Each of a drone's four arms carries a pair of rotors and houses their electronics. 240 are needed a year. Datum: x outward from the aircraft's centre, z above the ground.

- Root: a spigot 18 × 30 mm with its centre at z = 167, over x = 152 to 181, then a nose 16 × 28 mm to x = 194. The long edges are chamfered, 2.5 mm on the spigot and 1.5 mm on the nose. It has M3 threads from both sides at x = 171, z = 160.5 and 175.5.
- A plug carrier 16.4 mm wide and 19 mm high with corners of 3 mm radius, centred at z = 171.5, reaches in to x = 194.5; its end must be guided sideways.
- Tip: a motor pod ends at x = 361. Its spigot, 26.7 × 41.5 mm with corners of 3.85 mm radius and 24 mm long, is centred at z = 182.5, with M3 threads from both sides at x = 355, z = 174 and 191.5.
- Two controllers, 52 × 25 × 9 mm, enter from the tip on a carrier and lie at x = 294. Foam between them presses them outward; they need a flat, cool wall.
- Blades sweep above z = 220 and below z = 140.
- Load: 42 N upward at x = 390.5.
- Rain, painted finish.

The controllers ask for flat metal walls and the two ends lie 15.5 mm apart in height, so this is a cranked rectangular box. Investment casting in A356 gives the thin walls and the crank together, and 240 a year carry the wax die.

The outside grows from 24 × 37 mm to 31 × 45 mm. From the controllers to the tip the sides are 2 mm, top and bottom 1.6 mm. At the socket's inner end 42 N × 204 mm makes 8.6 N m, and at most about 4 MPa in the thinner box beyond it, so stiffness and castability set the walls.

The bore is shaped by two slides. One leaves by the root and one by the tip, and they overlap in the crank so that neither is trapped. The root slide leaves a neck 17 mm wide, which guides the plug carrier.

Only the root needs a close fit: 0.55 mm of stock is milled out to a socket 34 mm deep with 0.05 mm of play a side. Countersunk M3 holes leave the sides smooth. The tip's mouth is flared by 0.6 mm, and a 3 mm hole drains the low end.

CAD program (build123d, mm):

```python
"""Arm."""

from types import SimpleNamespace
from build123d import *

DOWN = (Align.CENTER, Align.CENTER, Align.MAX)
CLEAR = {2: 2.4, 2.5: 2.9, 3: 3.4, 4: 4.5}  # for screws, by thread
SINK_D = 6.8  # countersink for ISO 10642 M3
DRAIN_D = 3
ARM_ROOT, ARM_TIP, CRANK, ARM_R = 152, 361, (186, 270), 6
ROOT_W, ROOT_H, ROOT_Z = 24, 37, 167
TIP_W, TIP_H, TIP_Z = 31, 45, 182.5
ARM_SIDE, ARM_FLANGE, ARM_INNER_R, ARM_LEAD_IN = 2, 1.6, 4, 0.6  # walls, and the chamfer in the tip
ARM_SOCKET = SimpleNamespace(depth=34, play=0.05, corner=3, stock=0.5)  # milled to fit the root block
ARM_CORES, ARM_NECK, ARM_DRAIN = (198, 246), 210, 204  # how far the cores reach from the tip and from the root, and where the floor starts to climb
ROOT_SCREWS, TIP_SCREWS = [(171, 160.5), (171, 175.5)], [(355, 174), (355, 191.5)]  # x, z on both sides
BLOCK_H = 30
SPIGOT_W = 18
BLOCK_Z = ROOT_Z - BLOCK_H / 2
UPPER_Z = BLOCK_Z + BLOCK_H
SEAM = 0.2


def between(a, b, share):
    return a + (b - a) * share


def rounded_section(x, width, bottom, top, corner, wall=0.0):
    """A rounded rectangle across x."""
    with BuildSketch(Plane.YZ.offset(x)) as section:
        with Locations((0, (bottom + top) / 2)):
            RectangleRounded(width - 2 * wall, top - bottom - 2 * wall, corner - wall)
    return section.sketch.face()


def facing(point, way):
    """A place whose z axis points the given way."""
    return Location(Plane(origin=point, z_dir=way))


def arm_section(x, hollow=False, inset=0.0):
    """The arm's outline at x, or that of its bore; the crank eases from the root's to the tip's."""
    t = min(max((x - CRANK[0]) / (CRANK[1] - CRANK[0]), 0), 1)
    t = t * t * (3 - 2 * t)
    side, flange, corner = (ARM_SIDE + inset, ARM_FLANGE + inset, ARM_INNER_R - inset) if hollow else (0, 0, ARM_R)
    z, height = between(ROOT_Z, TIP_Z, t), between(ROOT_H, TIP_H, t)
    return rounded_section(x, between(ROOT_W, TIP_W, t) - 2 * side, z - height / 2 + flange, z + height / 2 - flange, corner)


def socket_section(x, grow):
    """The root block's spigot with round corners, grown all round."""
    return rounded_section(x, SPIGOT_W + 2 * grow, BLOCK_Z - grow, UPPER_Z + grow, ARM_SOCKET.corner + max(grow, 0))


def side_screw_places(points, width):
    return [facing((x, side * width / 2, z), (0, side, 0)) for x, z in points for side in (-1, 1)]


ROOT_SCREW_PLACES, TIP_SCREW_PLACES = side_screw_places(ROOT_SCREWS, ROOT_W), side_screw_places(TIP_SCREWS, TIP_W)


def arm_outside():
    crank = [arm_section(between(*CRANK, k / 10)) for k in range(11)]
    with BuildPart() as body:
        loft(crank)
        extrude(crank[0], amount=CRANK[0] - ARM_ROOT, dir=(-1, 0, 0))
        extrude(crank[-1], amount=ARM_TIP - SEAM - CRANK[1], dir=(1, 0, 0))
    return body.part


def arm_cores():
    """The bore as it is cast, with stock in the socket: one core leaves by the root and one by the tip."""
    neck, floor = socket_section(ARM_NECK, -ARM_SOCKET.stock), TIP_Z - TIP_H / 2 + ARM_FLANGE
    boxes = lambda start, end: [(x, arm_section(x, True).bounding_box()) for x in (between(start, end, k / 6) for k in range(7))]
    width, top = SPIGOT_W - 2 * ARM_SOCKET.stock, UPPER_Z - ARM_SOCKET.stock
    climb = [neck, *(rounded_section(x, width, box.min.Z, top, ARM_SOCKET.corner) for x, box in boxes(ARM_NECK, ARM_CORES[1])[1:])]
    crank = [rounded_section(x, box.size.Y, floor, box.max.Z, ARM_INNER_R) for x, box in boxes(ARM_CORES[0], CRANK[1])]
    with BuildPart() as root:
        extrude(neck, amount=ARM_NECK - ARM_ROOT, dir=(-1, 0, 0))
        loft(climb, ruled=True)
    with BuildPart() as tip:
        loft(crank, ruled=True)
        extrude(crank[-1], amount=ARM_TIP - SEAM - CRANK[1], dir=(1, 0, 0))
        loft([arm_section(ARM_TIP - SEAM - ARM_LEAD_IN, True), arm_section(ARM_TIP - SEAM, True, -ARM_LEAD_IN)], ruled=True)
    return root.part, tip.part


with BuildPart() as arm:
    add(arm_outside())
    add(arm_cores(), mode=Mode.SUBTRACT)
    extrude(socket_section(ARM_ROOT, ARM_SOCKET.play), amount=ARM_SOCKET.depth, dir=(1, 0, 0), mode=Mode.SUBTRACT)
    with Locations(ROOT_SCREW_PLACES + TIP_SCREW_PLACES):
        CounterSinkHole(CLEAR[3] / 2, SINK_D / 2, depth=4, counter_sink_angle=90)
    with Locations((ARM_DRAIN, 0, ROOT_Z)):
        Cylinder(DRAIN_D / 2, ROOT_H, align=DOWN, mode=Mode.SUBTRACT)

result = arm.part
```
